We need a cover for the underside of a bench microscope's base. It also carries the lower lamp and the rubber feet.

Datum: optical axis x = y = 0, y rearward. The base's opening is the following outline, set in by 2.5 mm. An arc runs through (±49.8, -40.5) and (0, -58.5). Side arcs continue through (±70, 45) to (±74.5, 114), and straight lines through (±25, 125) close the rear. From front to rear the corners have radii of 5.5, 7 and 60 mm.

Inside, bosses for M3 screws stand at (±55, 0) and (±66.5, 88), 1 mm above the base's lower edge. Pads at the same height stand over the feet, at (±41.5, -35.5) and (±64.5, 106.3). The feet are 13 mm wide, 5 mm high and glued on. They carry 2.3 kg, camera included.

An LED on a 14 mm star is glued on at the axis and draws 0.1 A at 9 V. Used indoors; 10,000 a year.

A flat sheet does this job, so the plate is pierced and blanked from 1 mm galvanised steel in one stroke, with no bends. The zinc protects it indoors without paint.

The thickness matches the 1 mm between the bosses and the base's lower edge, so the plate ends flush. Its outline keeps 0.4 mm clear of the opening all round.

With the camera, the weight is 2.3 x 9.81 = 23 N, or on average 6 N a foot. Each foot sits directly below a pad of the base, so this load passes straight through the sheet and hardly bends it. That is why it needs no ribs or flange.

The LED turns at most 0.1 x 9 = 0.9 W into heat. Its star lies flat on the metal, which spreads the heat sideways.

Four 3.4 mm holes clear the M3 screws. Their heads are 2.4 mm high, so they stay 2.6 mm above the bench on the 5 mm feet.

The part in CadQuery (millimetres):

```python
"""Bottom plate."""

import cadquery as cq

SIDES = (1, -1)  # right, left
WALL = 2.5
CLEAR = {2: 2.4, 2.5: 2.9, 3: 3.4, 4: 4.5}
BASE_FRONT = -58.5
BASE_REAR = 125
REAR_FLAT = 25
BASE_SIDE = [(49.8, -40.5), (70, 45), (74.5, 114)]
PLATE_T = 1
PLATE_SCREWS = [(s * x, y) for x, y in ((55, 0), (66.5, 88)) for s in SIDES]


def base_plan(inset):
    (x0, y0), (x1, y1), (x2, y2) = BASE_SIDE
    return (
        cq.Workplane("XY")
        .moveTo(-x0, y0)
        .threePointArc((0, BASE_FRONT), (x0, y0))
        .threePointArc((x1, y1), (x2, y2))
        .lineTo(REAR_FLAT, BASE_REAR)
        .lineTo(-REAR_FLAT, BASE_REAR)
        .lineTo(-x2, y2)
        .threePointArc((-x1, y1), (-x0, y0))
        .close()
        .offset2D(-inset)
    )


inset = WALL + 0.4
plate = base_plan(inset).extrude(PLATE_T)

# corner radii shrink with the inset: rear, sides, front
plate = plate.edges("|Z").edges(">Y").fillet(60 - inset)
plate = plate.edges("|Z").edges(">X or <X").fillet(7 - inset)
plate = plate.edges("|Z").edges("<Y").fillet(5.5 - inset)

plate = (
    plate.faces(">Z")
    .workplane(origin=(0, 0, 0))
    .pushPoints(PLATE_SCREWS)
    .hole(CLEAR[3])
)

result = plate
```
